- Holds a rover's camera mast upright between two parallel plates. Two are used, one 106 mm above the other: 2 a year.
- Datum: mast axis, with z 0 at the collar's underside and x rearward.
- The mast is a 40 mm tube with a 1.2 mm wall. A 4.5 mm hole crosses it along y at z 34. Its foot is level with the lower collar's underside and holds a push-in rubber grommet, whose 41 mm flange lies below.
- The front plate's face is at x -33 and has M4 threads at y ±26, z 10.
- The rear plate's face is at x 25 and has 4.5 mm holes at the same places.
- The mast and its equipment weigh about 1 kg. A 5 g jolt puts up to 250 N sideways on the upper collar.
- The mast must lift out upward for transport.
- Sun, dust, 0 to 35 °C.

Since the plates are 58 mm apart, I make the collar a block of exactly that length. It doubles as their spacer, and long M4 screws clamp plate, collar and plate together.

The block is 70 mm wide and 20 mm high. A 49 mm round boss rises 28 mm above it, so the tube is guided over 48 mm. On 40 mm of diameter, 250 N is then only 0.13 MPa. The bore is 40.3 mm, which lets the mast slide out once the cross bolts through both bosses are removed and the grommet is pulled from the mast's foot: its flange is 0.7 mm wider than the bore.

Between the bore and each long screw hole 3.6 mm of nylon remains. PA6 bears on the thin tube without denting it. Two pieces are milled from block, with the cross holes drilled in a jig.

The part in build123d (millimetres):

```python
"""Mast collar."""

from build123d import *

PLATE = 12
BASKET_L = 550
WALL_X = BASKET_L / 2
DECK_L = 153
FRAME_X = WALL_X + DECK_L
PANEL_GAP = 58
PANEL_X = FRAME_X + PLATE + PANEL_GAP
MAST_X = 473
MAST_D = 40
COLLAR_T = 20
COLLAR_BOSS = 28
COLLAR_W = 70
COLLAR_SCREW_Y = 26
COLLAR_PIN = 34
CLEAR = {3: 3.4, 4: 4.5, 5: 5.5, 6: 6.6}  # ISO 273
PX = (1, 0, 0)
PY = (0, 1, 0)
ON_BASE, HANGING = (Align.CENTER, Align.CENTER, Align.MIN), (Align.CENTER, Align.CENTER, Align.MAX)
ADD, CUT = Mode.ADD, Mode.SUBTRACT


def both(values):
    return [s * v for v in values for s in (-1, 1)]


def rect(u0, u1, v0, v1):
    return [(u0, v0), (u1, v0), (u1, v1), (u0, v1)]


def spots(way, level, points):
    """Places on a face that looks along `way` and lies at `level` on that axis; points are the other two coordinates."""
    axis = [abs(v) for v in way].index(1)
    return [Location(Plane((*p[:axis], level, *p[axis:]), z_dir=way)) for p in points]


def outline(points, radius=0):
    """A polygon with rounded corners; a third number gives a corner a radius of its own."""
    if sum(a[0] * b[1] - a[1] * b[0] for a, b in zip(points, points[1:] + points[:1])) < 0:
        points = points[::-1]
    with BuildSketch() as sketch:
        Polygon(*[p[:2] for p in points], align=None)
        for p in points:
            if r := p[2] if len(p) > 2 else radius:
                fillet(sketch.vertices().sort_by_distance((*p[:2], 0))[0], r)
    return sketch.sketch


def prism(plane, points, height, radius=0, mode=ADD):
    extrude(plane * outline(points, radius), height, dir=plane.z_dir, mode=mode)


def block(xs, ys, zs, radius=0, mode=ADD):
    prism(Plane.XY.offset(zs[0]), rect(*xs, *ys), zs[1] - zs[0], radius, mode)


def disc(d, z0, z1, at=((0, 0),), mode=ADD):
    with Locations(*[(x, y, z0) for x, y in at]):
        Cylinder(d / 2, z1 - z0, align=ON_BASE, mode=mode)


def holes(places, d, depth, sink=0, counter=None):
    with Locations(*places):
        Cylinder(d / 2, depth, align=HANGING, mode=CUT)
        if sink:
            Cone(d / 2, sink / 2, (sink - d) / 2, align=HANGING, mode=CUT)
        if counter:
            Cylinder(counter[0] / 2, counter[1], align=HANGING, mode=CUT)


with BuildPart() as p:
    block((FRAME_X + PLATE - MAST_X, PANEL_X - MAST_X), (-COLLAR_W / 2, COLLAR_W / 2), (0, COLLAR_T), 2)
    disc(MAST_D + 9, COLLAR_T, COLLAR_T + COLLAR_BOSS)
    disc(MAST_D + 0.3, 0, COLLAR_T + COLLAR_BOSS, mode=CUT)
    holes(spots(PX, PANEL_X - MAST_X, [(y, COLLAR_T / 2) for y in both([COLLAR_SCREW_Y])]), CLEAR[4], PANEL_GAP)
    holes(spots(PY, MAST_D, [(0, COLLAR_PIN)]), CLEAR[4], 2 * MAST_D)

result = p.part
```
